The vertical focus axis of a laser cutter runs on a small ball screw, held at one end by a pair of angular-contact bearings. This part passes the lock nut's clamping force to them.

- Shaft: 10 mm journal. The two bearings fill the first 16 mm from its shoulder; the M10 x 1 thread runs from 22 to 36 mm.
- Bearing inner ring: outside diameter about 15.1 mm. The outer ring must not be touched.
- Lock nut: 19 mm across, 8 mm long. It can be gripped only beyond 22.3 mm from the shoulder, where the housing opens into a well.
- Housing bore round this part: 22 mm.
- Axial load: 1,074 N at peak, besides the nut's preload.
- The bearings must not be tilted.
- 100 a year, in dry air.

The nut has to sit in the open well and still press squarely on one inner ring. A plain bush, 8 mm long, puts the nut's face 24 mm from the shoulder: past the wall, on full thread, and with 4 mm of thread left beyond the nut.

The outside is 14.5 mm, below the ring's 15.1 mm, so the bush cannot reach seal or outer ring, and it has 3.75 mm of air to the housing. The bore of 10.1 mm slides over the journal without steering the nut. After the 0.3 mm outer chamfers each end face has about 72 mm², so the peak thrust presses with 1,074 / 72 = 15 MPa.

Parallel ends matter most, since a wedge would cock the bearing. The bush is turned and bored in one chucking and its ends are faced parallel. 303 stainless cuts cleanly and needs no plating that would alter those faces.

The model, in CadQuery:

```python
"""Focus bearing spacer; z = 0 is its face on the bearing, 16 mm from the shaft's shoulder, and z runs toward the nut."""

import cadquery as cq

journal = 10
spacer_l = 8


def bush(outside, bore, length, edge=0.5):
    return (
        cq.Workplane("XY")
        .circle(outside / 2)
        .extrude(length)
        .edges("%CIRCLE")
        .chamfer(edge)
        .faces(">Z")
        .workplane()
        .hole(bore)
    )


result = bush(journal + 4.5, journal + 0.1, spacer_l, 0.3)
```
